Design the wheel body for a light indoor robot. Measure inboard from the wheel's middle plane.

- Shaft: 5.4 mm with flats 3.7 mm apart. The flats run from a shoulder at 17 mm to the tip at 8.7 mm.
- The gearbox face is at 17.7 mm. Screw heads on it reach to 15.7 mm, up to 24.6 mm from the axis.
- Tyre: hollow rubber, open inward. Its beads are 47.5 mm in bore and 22.4 mm wide overall, with 51.4 mm lips outside them. It needs about 1 mm of stretch on the diameter and must not walk off sideways.
- Loads: 2.0 N upward and 1.6 N sideways at the floor; 0.29 N m if the wheel is held.
- The wheel goes on and comes off by a straight push or pull, without tools or loose parts.
- The outer face is in view.

The yearly need is 40,000.

Everything about the wheel is light except its grip on the shaft. The hub, 9 mm at its end, runs inboard to the shaft's shoulder and passes the barrel by 4.5 mm, while the barrel stays 3.2 mm clear of the screw heads.

The socket is 8.6 mm deep for 8.3 mm of shaft, so the hub lands on the shoulder. Two ribs on each flat, 0.07 mm high, crush as the wheel goes on and take up moulding tolerance. The mouth widens slightly to lead the shaft in.

The tyre sits in a 48.6 mm channel, stretched by 1.1 mm, between flanges of 52.5 mm. The rim is 25 mm wide.

Five spokes, 5.8 mm wide at the barrel, widen toward the hub where bending is greatest. They are hollow behind, with walls of 1.4 to 1.5 mm, to avoid sink marks on the visible face. The wheel is moulded in ABS; slides form the channel.

The hub is cored from the outer face: 17.2 mm deep from the button, 6.4 mm wide at the bottom and drafted 0.6° a side. That leaves about 1.5 mm of wall round the core and 1.3 mm between it and the socket, and makes the button a ring round a 6.8 mm hole. A round core drawn out through the socket could be only about 3.4 mm wide. The hub round it would be 3.0 to 3.5 mm thick, over twice the spokes' walls, and the button at the wheel's centre would sink in full view. The thicker walls round the socket are out of view and can stay.

The model, in CadQuery:

```python
"""Rim. The wheel's middle plane is at z = 0 and its show face on top."""

import math
import cadquery as cq

DRAFT, BORE_DRAFT = 1, 0.6  # degrees, on moulded walls and in bores
SHAFT_D, SHAFT_FLATS, SHAFT_TIP, SHAFT_SHOULDER = 5.4, 3.7, 18.3, 10
LEAD_IN = 0.3
HUB_PRESS = 0.01
WHEEL_W = 25
WHEEL_Z = 27
RIM_D, RIM_BORE, LEDGE_D, LEDGE_DEPTH, LEDGE_T = 52.5, 45.6, 42.2, 2, 1.8
RIM_SEAT_D, RIM_WALL, FLANGE_T = 48.6, 1.3, 1
SPOKES, SPOKE_TIP_W, SPOKE_FLARE, SPOKE_ROOT_R, SPOKE_SINK = 5, 5.8, 11, 2.8, 0.4
SPOKE_DIMPLE_R, SPOKE_DIMPLE_D, SPOKE_EDGE = 15, 1.3, 0.3
WELL_D, WELL_DEPTH, BUTTON_D, BUTTON_SINK = 17.5, 5.5, 9.6, 2
HUB_D = 9
HUB_CORE_D, SOCKET_MOUTH = 6.4, 4
HUB_RIB_R, HUB_RIB_H, HUB_RIB_PITCH = 0.4, 0.07, 2  # two ribs on each flat of the socket; the wheel goes on and off with about 40 N
HUB_END = SHAFT_SHOULDER - WHEEL_Z


def lean(height, angle=DRAFT):
    """How far a drafted wall moves over its height."""
    return height * math.tan(math.radians(angle))


def polar(radius, angle):
    return radius * math.cos(angle), radius * math.sin(angle)


def level(z):
    return cq.Workplane("XY", origin=(0, 0, z))


def flatted(z, diameter, flats):
    """A circle with two flats, square to Y."""
    r, y = diameter / 2, flats / 2
    x = math.sqrt(r**2 - y**2)
    return (
        level(z)
        .moveTo(-x, -y)
        .lineTo(x, -y)
        .threePointArc((r, 0), (x, y))
        .lineTo(-x, y)
        .threePointArc((-r, 0), (-x, -y))
        .close()
    )


def spoke_window(z):
    """The opening between two spokes, about +X."""
    gap, flare = math.pi / SPOKES, math.radians(SPOKE_FLARE)
    x, y = polar(LEDGE_D / 2, gap - math.asin(SPOKE_TIP_W / LEDGE_D))
    side = gap + flare
    apex = x - y / math.tan(side)
    root_x, root_y = polar(SPOKE_ROOT_R / math.tan(side), side)
    return (
        level(z)
        .moveTo(x, y)
        .lineTo(apex + root_x, root_y)
        .threePointArc((apex + SPOKE_ROOT_R / math.sin(side) - SPOKE_ROOT_R, 0), (apex + root_x, -root_y))
        .lineTo(x, -y)
        .threePointArc((LEDGE_D / 2, 0), (x, y))
        .close()
    )


RIM_FACE = WHEEL_W / 2
STAR_Z, LEDGE_Z = RIM_FACE - SPOKE_SINK, RIM_FACE - LEDGE_DEPTH
WELL_Z = STAR_Z - WELL_DEPTH
DISH_BACK = [(LEDGE_D / 2 + 0.5, LEDGE_Z - LEDGE_T), (WELL_D / 2 + 1, WELL_Z - RIM_WALL)]

bore, seat, flange, star = RIM_BORE / 2, RIM_SEAT_D / 2, RIM_D / 2, LEDGE_D / 2 - 0.4
hub_l, socket_l = WELL_Z - RIM_WALL - HUB_END, SHAFT_TIP - SHAFT_SHOULDER + 0.3

window = spoke_window(STAR_Z).extrude(-WELL_DEPTH - 2 * RIM_WALL, taper=DRAFT)
window = window.union(
    spoke_window(STAR_Z).offset2D(SPOKE_EDGE, "intersection").extrude(-2 * SPOKE_EDGE, taper=45)
)

# behind each spoke
inner, outer = WELL_D / 2 + RIM_WALL, star - RIM_WALL
half = [SPOKE_TIP_W / 2 - RIM_WALL + lean(star - r, SPOKE_FLARE) for r in (inner, outer)]
plan = (
    cq.Sketch()
    .polygon([(inner, -half[0]), (outer, -half[1]), (outer, half[1]), (inner, half[0]), (inner, -half[0])])
    .vertices()
    .fillet(0.8)
    .reset()
)
hollow = level(WELL_Z - RIM_WALL).placeSketch(plan).extrude(WELL_DEPTH - 0.2, taper=DRAFT)

dimple = cq.Workplane(
    obj=cq.Solid.makeCone(
        SPOKE_DIMPLE_D / 2 - 0.2, SPOKE_DIMPLE_D / 2, 0.5, pnt=cq.Vector(SPOKE_DIMPLE_R, 0, STAR_Z - 0.5)
    )
)

# Button, well, dished face, ledge, barrel with its two flanges, hub
rim = (
    cq.Workplane("XZ")
    .polyline([
        (0, STAR_Z - BUTTON_SINK), (BUTTON_D / 2, STAR_Z - BUTTON_SINK), (BUTTON_D / 2 + 0.2, WELL_Z), (WELL_D / 2 - 0.3, WELL_Z),
        (WELL_D / 2, STAR_Z), (star, STAR_Z), (star + 0.15, LEDGE_Z), (bore - 0.2, LEDGE_Z), (bore + 0.2, RIM_FACE),
        (flange, RIM_FACE), (flange, RIM_FACE - FLANGE_T), (seat, RIM_FACE - RIM_WALL),
        (seat, RIM_WALL - RIM_FACE), (flange, FLANGE_T - RIM_FACE), (flange, -RIM_FACE), (bore + 0.4, -RIM_FACE),
        (bore, LEDGE_Z - LEDGE_T), *DISH_BACK, (HUB_D / 2 + lean(hub_l), WELL_Z - RIM_WALL), (HUB_D / 2, HUB_END), (0, HUB_END),
    ])
    .close()
    .revolve(360, (0, 0, 0), (0, 1, 0))
    .faces(">Z")
    .edges()
    .fillet(0.5)
)
for i in range(SPOKES):
    angle = i * 360 / SPOKES
    rim = rim.cut(window.rotate((0, 0, 0), (0, 0, 1), angle + 180 / SPOKES))
    rim = rim.cut(hollow.rotate((0, 0, 0), (0, 0, 1), angle))
    rim = rim.cut(dimple.rotate((0, 0, 0), (0, 0, 1), angle))

# Socket for the TT shaft with its crush ribs, and the core from the button down, which stops a wall short of it
ribs = (
    level(HUB_END)
    .rarray(HUB_RIB_PITCH, SHAFT_FLATS + 2 * (HUB_RIB_R - HUB_RIB_H), 2, 2)
    .circle(HUB_RIB_R)
    .extrude(socket_l)
)
rim = rim.cut(flatted(HUB_END, SHAFT_D - HUB_PRESS, SHAFT_FLATS).extrude(socket_l).cut(ribs))
for depth, angle in ((SOCKET_MOUTH, BORE_DRAFT), (LEAD_IN + 0.1, 45)):
    wider = 2 * lean(depth, angle) + 0.01
    rim = rim.cut(flatted(HUB_END, SHAFT_D + wider, SHAFT_FLATS + wider).extrude(depth, taper=angle))
core_l = STAR_Z - BUTTON_SINK - RIM_WALL - HUB_END - socket_l
core = cq.Solid.makeCone(
    HUB_CORE_D / 2,
    HUB_CORE_D / 2 + lean(core_l, BORE_DRAFT),
    core_l,
    pnt=cq.Vector(0, 0, HUB_END + socket_l + RIM_WALL),
)
rim = rim.cut(cq.Workplane(obj=core))

result = rim
```
